Design the upright that carries a robot's elbow motor and one end of its cross shaft. Datum: shoulder axis, x rearward, y up; depth outward from the motor's mounting face.

- Motor: 16 mm pilot at (21.6, −59.2); M5 screws at (37.9, −55.9) and (6.9, −67.2).
- Cross shaft: flanged bush, 10 mm outside, at (15.4, −42.3). Its pinion meshes with the motor's, so the 18 mm between these centres is critical. So is the 45 mm to the shoulder axis, where the same pinion drives a gear of 37 mm tip radius that starts 6 mm outward.
- Floor: top at y −134. M5 threads at x 7 and 60, 4 mm dowels at x 20 and 47, all 19 mm outward. The dowels' spacing may be 0.3 mm off.
- Stay post: M5 thread at (81.1, −41.3), against the outer face.
- A belt in the same plane turns round the shoulder axis at 28.4 mm radius.
- The pinion starts 5.1 mm outward; the bush's flange is 1 mm thick.

In a stall the pinions' teeth press on each other with 1,050 N. 300 a year.

Upright and foot can be one piece of bent sheet: 4 mm 5052, which bends well, cut by laser. With the 1 mm bush flange it ends 5 mm out, 0.1 mm short of the pinion.

The foot turns outward and is 28 mm long, which gives the screws at 19 mm a full seat. The bend has a 4 mm inside radius.

Bending is not accurate enough for gears. So the pilot and bush seats are reamed after it, in one jig, from the foot's dowel seats. One dowel gets a round hole of 4.02 mm, the other a slot of 4.02 × 4.6 mm along x, which absorbs the 0.3 mm. A laser does not hold such widths, so both are cut small, and the hole is reamed and the slot milled to size before the plate goes into the jig.

The top edge lies at y −31, 2.6 mm under the belt. The upright is 70 mm wide at the foot and widens to 94 mm near the top to reach the stay post, which stops it from swaying sideways under the pinions' push.

CAD program (CadQuery, mm):

```python
"""Elbow motor plate. The origin is the shoulder axis, in the motor's mounting face; outward is -z."""

import math
import cadquery as cq

SHOULDER_Z = 349  # above the bench
CLEAR = {2: 2.4, 3: 3.4, 4: 4.5, 5: 5.5, 6: 6.6}  # clearance holes, ISO 273 medium
CROSS_BUSH = (8, 10, 5.5, 15, 1)  # cross shaft, PTFE-lined
DOWEL_D = 4
DOWEL_SEAT = DOWEL_D + 0.02  # each plate slips over its two dowels with a round hole and a slot of this width
DOWEL_SLOT = 4.6  # its length, in line with the round hole
MOTOR_OFFSET, MOTOR_BOSS_D = 12, 16
MOTOR_SCREW_R, MOTOR_SCREW_TURNS = 19, (120, 240)
PLATE_T = 4  # upright and foot
FLOOR_Z, FLOOR_T = 205, 10
FLOOR_TOP = FLOOR_Z + FLOOR_T
POST_TURN = -27
MOTOR_PLATE_W = 52
FOOT_L, FOOT_X = 28, 70  # a motor plate's foot
FOOT_SCREW_W, FOOT_SCREWS_X, FOOT_DOWELS_X = 71, (7, 60), (20, 47)
POST_R = 91
MODULE = 1
GEAR_TEETH = 72
PINION_TEETH = 18
MESH = MODULE * (GEAR_TEETH + PINION_TEETH) / 2
CROSS_TURN = -70  # the cross shaft, about the shoulder


def polar(r, angle, at=(0, 0)):
    return at[0] + r * math.cos(math.radians(angle)), at[1] + r * math.sin(math.radians(angle))


MOTOR_R = MESH + MODULE * PINION_TEETH
MOTOR_AT = polar(MOTOR_R, CROSS_TURN)
MOTOR_SCREWS = [
    polar(MOTOR_SCREW_R, CROSS_TURN + turn, polar(MOTOR_R + MOTOR_OFFSET, CROSS_TURN))
    for turn in MOTOR_SCREW_TURNS
]
CROSS_AT, POST_AT = polar(MESH, CROSS_TURN), polar(POST_R, POST_TURN)

FOOT_Y = FLOOR_TOP - SHOULDER_Z
FOOT_HOLES_Z = MOTOR_PLATE_W - FOOT_SCREW_W
KNEE = FOOT_Y + 2 * PLATE_T

# corners of the upright (x, y, radius), counter-clockwise
CORNERS = [(0, KNEE, 0), (FOOT_X, KNEE, 0), (FOOT_X, KNEE + 20, 10), (98, -31, 9), (0, -31, 10)]

plate = cq.Workplane("XY").polyline([(x, y) for x, y, r in CORNERS]).close().extrude(-PLATE_T)
for x, y, r in CORNERS:
    if r:
        plate = plate.edges(cq.selectors.NearestToPointSelector((x, y, -PLATE_T / 2))).fillet(r)

# the foot is bent toward -z from the upright
BEND = (2 * PLATE_T, -2 * PLATE_T)
foot = (
    cq.Workplane("YZ", origin=(0, FOOT_Y, 0))
    .moveTo(2 * PLATE_T, 0)
    .threePointArc(polar(2 * PLATE_T, 135, BEND), (0, -2 * PLATE_T))
    .lineTo(0, -FOOT_L)
    .lineTo(PLATE_T, -FOOT_L)
    .lineTo(PLATE_T, -2 * PLATE_T)
    .threePointArc(polar(PLATE_T, 135, BEND), (2 * PLATE_T, -PLATE_T))
    .close()
    .extrude(FOOT_X)
)
plate = plate.union(foot)

# seats of the bush and the motor, and their screws
upright_holes = (
    (CROSS_BUSH[1], [CROSS_AT]),
    (MOTOR_BOSS_D, [MOTOR_AT]),
    (CLEAR[5], [POST_AT, *MOTOR_SCREWS]),
)
for d, spots in upright_holes:
    plate = plate.cut(cq.Workplane("XY").pushPoints(spots).circle(d / 2).extrude(-PLATE_T))

sole = cq.Workplane("XZ", origin=(0, FOOT_Y, 0))
for d, places in ((CLEAR[5], FOOT_SCREWS_X), (DOWEL_SEAT, FOOT_DOWELS_X[:1])):
    plate = plate.cut(sole.pushPoints([(x, FOOT_HOLES_Z) for x in places]).circle(d / 2).extrude(-PLATE_T))

# the seat of the second dowel: it keeps the plate from turning, and is free along x
plate = plate.cut(
    sole.pushPoints([(FOOT_DOWELS_X[1], FOOT_HOLES_Z)]).slot2D(DOWEL_SLOT, DOWEL_SEAT).extrude(-PLATE_T)
)

result = plate
```
